Needed: the part that turns a lead screw's rotation into the stroke of an underwater gripper's push rod. It moves with the rod, which cannot turn. Distances run aft from the rod's rear shoulder, mm.

- Rod: a fixed M5 × 0.8 stud, threaded from 1.5 to 7.
- Lead screw: stainless, M5 × 0.8. Its tip is at 8.0 with the jaws shut and at 15.5 with them open.
- A lock nut on the screw comes as near as 25.3 with the jaws shut.
- On the rod, just ahead of the shoulder, sits a polyurethane washer, 12 outside and 7.7 inside. The part must back it when it stops the opening stroke.
- Surrounding tube: 13.5 bore.
- Load: 450 N, push or pull, at up to 2 mm/s.
- Greased, sealed from the sea. 300 a year.

Stud and screw have the same thread, so one M5 thread right through serves both, and the part is a plain sleeve turned from bar and tapped. Thread locker on the clean stud fixes the nut to the rod, because the screw's drag could otherwise unscrew it as the jaws open; none may reach the screw's end of the thread. Phosphor bronze is chosen because it slides on a stainless screw without seizing.

Length is settled by the open position, where the screw has least hold. At 24 long, 8.5 mm of screw remains engaged, or about 8 after the chamfer: ten turns. Each turn bears on about π × 4.48 × 0.43 = 6 mm², so 450 N gives 7.4 MPa. With the jaws shut, 1.3 mm is still free before the lock nut.

The outside is 12. It backs the polyurethane washer over all but its outermost 0.5 mm and clears the tube by 0.75 all round, so the nut does not rub. Both ends are chamfered 0.5.

The part in CadQuery (millimetres):

```python
"""Drive nut."""

import cadquery as cq

LEAD_IN = 0.5
LEAD_THREAD = (5, 0.8)
DRIVE_NUT = (12, 24)

d, length = DRIVE_NUT
result = (
    cq.Workplane("XY")
    .circle(d / 2)
    .extrude(length)
    .faces("<Z or >Z")
    .edges()
    .chamfer(LEAD_IN)
    .faces(">Z")
    .workplane(origin=(0, 0, length))
    .hole(LEAD_THREAD[0])
)
```
